This cover closes the rear of a servo motor over its holding brake and keeps out dust and hose water (IP65). From the joint face, the brake housing offers an 85 mm bore forward of it, sealed by an 81 × 2 O-ring. The housing is an extruded profile 95 mm wide and 98 high, with a bead at each corner and two open channels in each side, 29 mm off the middle. The brake is 75 mm across and reaches 1.2 mm behind the joint face, so the cover must go round it. Four M4 cap screws on a 97 mm circle, at the diagonals, have heads 7 mm across and 4 high. They clamp cover and brake housing to the shield beyond, at 1.5 Nm. Nothing may stand more than 10 mm behind the joint face. It comes off whenever the brake is changed; two notches at the joint, in the brake housing's underside, let a screwdriver prise it off. 3,000 a year.

A hollow cap with a spigot is a plain two-part die casting, in A380. Only the joint face, the spigot's outside and tip, and its O-ring groove are turned. The four screw holes are drilled and counterbored; the rest of the back stays as cast.

The spigot is 84.95 mm and 8.5 long. It is cored to 78 mm at the mouth, narrowing with 2.5° of draft, which still leaves about 1 mm round the brake. The end wall is 3 mm thick and starts 3 mm behind the joint, so it clears the brake by 1.8 mm.

The rim is 6 mm thick. Each screw has an 8 mm counterbore that leaves 3 mm under the head, for about 1.5 / (0.2 × 0.004) = 1.9 kN. The heads stand 1 mm proud, 7 mm behind the joint and within the limit. The groove floor of 81.8 mm squeezes the O-ring by 20 %.

The part in build123d (millimetres):

```python
"""End cover."""

import math
from build123d import *

FLANGE_CORNER_D = 140
COVER_T = 6
SIDE_X = 47.5
TOP_Y = 48.5
PANEL_HALF = 12
PANEL_SLOPE = 20
TIE_Y = 29
LUG_XY, LUG_W, LUG_BEAD_XY, LUG_BEAD_R = 49.7, 9.4, 42.3, 6.5
DRAFT = 1.5
CORE_DRAFT = 2.5
STOCK = 0.35
SPIGOT_D = 85
SPIGOT_PLAY = 0.05
SPIGOT_L = 8.5
SPIGOT_BORE = 78
GROOVE_D = 81.8
GROOVE_W = 2.65
GROOVE_FROM = 1.8
LEAD_IN = 0.5
M4_CLEAR = 4.5
M4_HEAD_CLEAR = 8
COVER_WALL = 3
COVER_PCD = 97
COVER_SCREW_SEAT = 3
BASE = (Align.CENTER, Align.CENTER, Align.MIN)


def slope(degrees):
    return math.tan(math.radians(degrees))


def polar(r, degrees):
    return r * math.cos(math.radians(degrees)), r * math.sin(math.radians(degrees))


def four(x, y):
    return [(x, y), (-x, y), (-x, -y), (x, -y)]


COVER_HOLES = four(*polar(COVER_PCD / 2, 45))


def bend(before, corner, after, radius):
    """Start, middle and end of the arc that rounds a corner."""
    u, v = (before - corner).normalized(), (after - corner).normalized()
    half = math.radians(u.get_angle(v)) / 2
    run = radius / math.tan(half)
    return corner + u * run, corner + (u + v).normalized() * (radius / math.sin(half) - radius), corner + v * run


def outline(corners, plane=Plane.XY):
    """A closed sketch through corners (x, y), or (x, y, r) where they are rounded."""
    spots = [Vector(c[0], c[1]) for c in corners]
    turns = [bend(spots[k - 1], spots[k], spots[(k + 1) % len(spots)], c[2]) if c[2:] else (spots[k],) for k, c in enumerate(corners)]
    with BuildSketch(plane) as sketch:
        with BuildLine():
            for last, turn in zip(turns[-1:] + turns, turns):
                if (turn[0] - last[-1]).length > 1e-6:
                    Line(last[-1], turn[0])
                if len(turn) == 3:
                    ThreePointArc(*turn)
        make_face()
    return sketch.sketch


def section(*corners):
    """Half section (r, z) of a round feature."""
    return outline(corners, Plane.XZ)


def all_round(quarter):
    """The first quadrant's corners, mirrored into the other three."""
    half = quarter + [(-x, y, *r) for x, y, *r in reversed(quarter)]
    return half + [(-x, -y, *r) for x, y, *r in half]


def ring(inner_d, outer_d, z0, z1, edge=0):
    """Half section of a ring; edge chamfers its outside."""
    ri, ro = inner_d / 2, outer_d / 2
    rim = [(ro - edge, z0), (ro, z0 + edge), (ro, z1 - edge), (ro - edge, z1)] if edge else [(ro, z0), (ro, z1)]
    return section((ri, z0), *rim, (ri, z1))


def spigot(face, way, length):
    """Path (r, z) of a turned spigot, from its tip back to the joint face."""
    r, tip = (SPIGOT_D - SPIGOT_PLAY) / 2, face + way * length
    return [(r - LEAD_IN, tip), (r, tip - way * 2 * LEAD_IN), (r, face)]


def oring_groove(face, way):
    return ring(GROOVE_D, SPIGOT_D + 2, face + way * GROOVE_FROM, face + way * (GROOVE_FROM + GROOVE_W))


def rim_corners():
    """Outline of the rim: it follows the brake housing's profile, with a lug over each open channel."""
    lug0, lug1 = TIE_Y - LUG_W / 2, TIE_Y + LUG_W / 2
    return all_round([(SIDE_X, PANEL_HALF, 2), (SIDE_X - (lug0 - PANEL_HALF) * slope(PANEL_SLOPE), lug0, 1), (LUG_XY, lug0, 1), (LUG_XY, lug1, 1),
                      (LUG_BEAD_XY, lug1, 1), (LUG_BEAD_XY, LUG_BEAD_XY, LUG_BEAD_R), (lug1, LUG_BEAD_XY, 1),
                      (lug1, LUG_XY, 1), (lug0 + 0.3, LUG_XY, 1), (lug0 - 0.5, TOP_Y, 1)])


def cover_casting():
    front, floor, spigot_r = -SPIGOT_L - STOCK, COVER_T - COVER_WALL, SPIGOT_D / 2 + STOCK
    with BuildPart() as casting:
        extrude(outline(rim_corners(), Plane.XY.offset(-STOCK)), COVER_T + STOCK, taper=DRAFT)
        revolve(section((0, front), (spigot_r, front), (spigot_r + SPIGOT_L * slope(DRAFT), -STOCK, 0.8), (spigot_r + 2, -STOCK), (spigot_r + 2, floor), (0, floor)), Axis.Z)
        revolve(section((0, front), (SPIGOT_BORE / 2, front), (SPIGOT_BORE / 2 - (floor - front) * slope(CORE_DRAFT), floor, 1.5), (0, floor)), Axis.Z, mode=Mode.SUBTRACT)
    return casting.part


far = FLANGE_CORNER_D
with BuildPart() as cover:
    add(cover_casting())
    revolve(section((0, -9), (far, -9), (far, 0), *reversed(spigot(0, -1, SPIGOT_L)), (0, -SPIGOT_L)), Axis.Z, mode=Mode.SUBTRACT)
    revolve(oring_groove(0, -1), Axis.Z, mode=Mode.SUBTRACT)
    with Locations(*COVER_HOLES):
        Cylinder(M4_CLEAR / 2, COVER_T, align=BASE, mode=Mode.SUBTRACT)
    with Locations(*[(x, y, COVER_SCREW_SEAT) for x, y in COVER_HOLES]):
        Cylinder(M4_HEAD_CLEAR / 2, COVER_T, align=BASE, mode=Mode.SUBTRACT)

result = cover.part
```
